- Holds an encoder in line with a servo motor's shaft, behind its rear casting. The encoder weighs 0.24 kg.
- Datum: the casting's seat, rearward positive; angles anticlockwise from the right, seen from the rear.
- Casting: register 75 mm across, 6.5 mm deep; three M4 threads at radius 33 mm, at 90°, 210° and 330°.
- Encoder: flange 58 mm across with its face at 65 mm, pilot 50 mm across and 4 mm long. Three clamps with M3 screws at radius 33 mm, at 30°, 150° and 270°, grip its rim.
- A flexible coupling joins the shafts and wants them in line within a few hundredths.
- Plugs and wires stand at radius 30 mm, at 30° and 150°, up to 40 mm. A key comes in from 270° at 56.5 mm.
- The encoder's cable leaves at 60° and runs forward.
- The part is lowered through a 77 mm bore.
- 1,500 a year.

What matters is that the encoder's bore runs true to the casting's register, and turning gives both. So the mount starts as a cup, turned from thick 6061-T6 tube: 74.96 mm outside, with a 50 mm bore through a plate 6 mm thick at the rear. At this number a casting would still need the same turning, plus a die.

Milling then opens the cup into three legs, 14 mm wide and 9 mm thick, at the casting's threads. The gaps between them leave room for the plugs at 30° and 150°, and for the key from below, which has to reach the coupling just in front of the plate.

Long M4 screws run the whole 65 mm through the legs, so they are tightened from the rear. Their 4.5 mm holes leave 2.2 mm of wall.

The plate has three M3 threads for the clamps, between the legs. A round-bottomed notch, 11 mm wide, lets the cable past at 60° and leaves 3.5 mm of plate round the bore.

The model, in CadQuery:

```python
"""Encoder mount."""

import math
import cadquery as cq

LEAD_IN = 0.5
SPIGOT_PLAY = 0.04
CLEAR = {3: 3.4, 4: 4.5}
MOUNT_D, MOUNT_BORE, MOUNT_L, MOUNT_PLATE_T, MOUNT_LEG_W, MOUNT_SCREW_R = 75, 57, 65, 6, 14, 33
MOUNT_ANGLES, CLAMP_ANGLES, MOUNT_NOTCH_W, MOUNT_NOTCH_R, MOUNT_NOTCH_ANGLE = (90, 210, 330), (30, 150, 270), 11, 34, 60
ENCODER_PILOT_D = 50


def polar(r, angle):
    return r * math.cos(math.radians(angle)), r * math.sin(math.radians(angle))


def ring_of(r, angles):
    return [polar(r, a) for a in angles]


def half_section(points):
    """The (radius, z) outline of a round piece, to be revolved about z."""
    return cq.Workplane("XZ").polyline(points).close()


c, r, under = LEAD_IN, (MOUNT_D - SPIGOT_PLAY) / 2, MOUNT_L - MOUNT_PLATE_T
pilot = ENCODER_PILOT_D / 2

between_legs = (
    cq.Workplane("XY")
    .circle(MOUNT_D)
    .polarArray(MOUNT_SCREW_R, MOUNT_ANGLES[0], 360, 3)
    .rect(MOUNT_D - MOUNT_BORE, MOUNT_LEG_W)
    .extrude(under)
)
notch = (
    cq.Workplane("XY")
    .pushPoints([polar(MOUNT_NOTCH_R + MOUNT_NOTCH_W / 2, MOUNT_NOTCH_ANGLE)])
    .slot2D(2 * MOUNT_NOTCH_W, MOUNT_NOTCH_W, MOUNT_NOTCH_ANGLE)
    .extrude(MOUNT_L)
)

mount = (
    half_section([(MOUNT_BORE / 2, 0), (r - c, 0), (r, c), (r, MOUNT_L - c), (r - c, MOUNT_L), (pilot + c, MOUNT_L), (pilot, MOUNT_L - c),
                  (pilot, under), (MOUNT_BORE / 2, under)])
    .revolve(360, (0, 0, 0), (0, 1, 0))
    .cut(between_legs)
    .cut(notch)
    .faces(">Z")
    .workplane(origin=(0, 0, MOUNT_L))
    .pushPoints(ring_of(MOUNT_SCREW_R, MOUNT_ANGLES))
    .hole(CLEAR[4])
    .pushPoints(ring_of(MOUNT_SCREW_R, CLAMP_ANGLES))
    .hole(3)
)

result = mount
```
